Between a fast idler and the output gear of a vacuum robot's brush drive sits a two-step gear that runs at about 3,350 rpm on a fixed 2 mm steel pin, in grease. Measured from the motor's face, the boss faces beside it lie at 3.5 and 12.6 mm; the acetal idler, module 0.6 with 17 unshifted teeth, is 17.1 mm away and 8.4 to 12.4 mm high, and the acetal output gear, module 0.7 with 32 teeth and -0.35 profile shift, is 15.05 mm away and 4 to 8 mm high. The output runs at 0.045 N m and peaks at 0.13 N m in a jam, and 100,000 robots a year need one each.

Speed matters more than strength here. The bore slides on its pin at π × 2 mm × 56 turns a second = 0.35 m/s, so the gear is greased PA6, which also runs well against its acetal neighbours.

The distances give 40 teeth of module 0.6 for the wheel and 11 of module 0.7 for the pinion, the latter with +0.35 shift against undercut. A jam puts 0.13 / 0.0112 = 11.6 N on a pinion tooth. At the root, 1.12 mm thick and 1.58 mm below the tip, that is at most 11.6 × 1.58 / (4 × 1.12² / 6) = 22 MPa.

The wheel is 4 mm wide to match the idler. Solid, it would sink and warp as it cools, so shallow recesses in both faces leave a 2.2 mm web between rim and hub.

Overall the gear reaches from 3.7 to 12.4 mm, with 0.4 mm of end play. The 2.1 mm bore has a lead-in at the pinion's end.

The model, in CadQuery:

```python
"""Roller compound gear."""

import math
import cadquery as cq

DRAFT = 1  # degrees
PIN_FREE = 2.1
ROLLER_TRAIN = [(0.6, 17, 17, 0), (0.6, 17, 40, 0), (0.7, 11, 32, 0.35)]  # with an idler, 6.8 : 1
BACKLASH = 0.08  # off each tooth, in modules
CASE_H = 14
ROLLER_LAYERS = [(8.4, 12.4), (4, 8)]


def polar(r, angle):
    return r * math.cos(math.radians(angle)), r * math.sin(math.radians(angle))


def teeth(module, count, shift, z0, z1):
    """A 20 degree involute spur gear with a tooth on +x."""
    pressure, pitch = math.radians(20), module * count / 2
    base, tip, root = pitch * math.cos(pressure), pitch + module * (1 + shift), pitch - module * (1.25 - shift)
    foot = max(base, root)

    def flank(r, middle, side):
        roll = math.acos(min(base / r, 1))
        half = (math.pi / 2 + 2 * shift * math.tan(pressure) - BACKLASH) / count + math.tan(pressure) - pressure - math.tan(roll) + roll
        return polar(r, middle + side * math.degrees(half))

    step, waist = 360 / count, (foot + tip) / 2
    profile = cq.Workplane("XY", origin=(0, 0, z0)).moveTo(*flank(foot, 0, -1))
    for middle in (k * step for k in range(count)):
        profile = (
            profile.threePointArc(flank(waist, middle, -1), flank(tip, middle, -1))
            .lineTo(*flank(tip, middle, 1))
            .threePointArc(flank(waist, middle, 1), flank(foot, middle, 1))
        )
        gap = [flank(foot, middle, 1), flank(root, middle, 1), flank(root, middle + step, -1), flank(foot, middle + step, -1)]
        for a, b in zip(gap, gap[1:]):
            if math.dist(a, b) > 1e-6:
                profile = profile.lineTo(*b)
    return profile.close().extrude(z1 - z0)


def pinion_teeth(stage, z0, z1):
    return teeth(stage[0], stage[1], stage[3], z0, z1)


def wheel_teeth(stage, z0, z1):
    """Turned so that a gap faces the pinion at -x."""
    turn = 0 if stage[2] % 2 else 180 / stage[2]
    return teeth(stage[0], stage[2], -stage[3], z0, z1).rotate((0, 0, 0), (0, 0, 1), turn)


def spun(*corners):
    """A profile in radius and height, revolved about z."""
    return cq.Workplane("XZ").polyline(corners).close().revolve(360, (0, 0, 0), (0, 1, 0))


def lead_in(d, z, way, size=0.4):
    """A lead-in chamfer for the mouth, at z, of a bore that goes in along way."""
    return spun((0, z - way), (d / 2 + size, z - way), (d / 2 + size, z), (d / 2 - 0.2, z + (size + 0.2) * way), (0, z + (size + 0.2) * way))


def gear_wheel(stage, z0, z1, hub):
    """Teeth on a rim, with a thinner web where the wheel is thick."""
    wheel = wheel_teeth(stage, z0, z1)
    rim = stage[0] * (stage[2] - 2.5 - 2 * stage[3]) - 3.6
    if z1 - z0 > 3.2:
        for face, way in ((z0, 1), (z1, -1)):
            mouth, floor = face - way * 0.1, face + way * (z1 - z0 - 2.2) / 2
            inset = abs(floor - mouth) * math.tan(math.radians(DRAFT))
            wheel = wheel.cut(spun((hub / 2, mouth), (rim / 2, mouth), (rim / 2 - inset, floor), (hub / 2 + inset, floor)))
    return wheel


def make_roller_compound_gear():
    bottom = ROLLER_LAYERS[1][0] - 0.3
    return (
        gear_wheel(ROLLER_TRAIN[1], *ROLLER_LAYERS[0], 8.6)
        .union(pinion_teeth(ROLLER_TRAIN[2], bottom, ROLLER_LAYERS[0][0] + 1))
        .cut(cq.Workplane("XY").circle(PIN_FREE / 2).extrude(CASE_H))
        .cut(lead_in(PIN_FREE, bottom, 1, 0.3))
    )


result = make_roller_compound_gear()
```
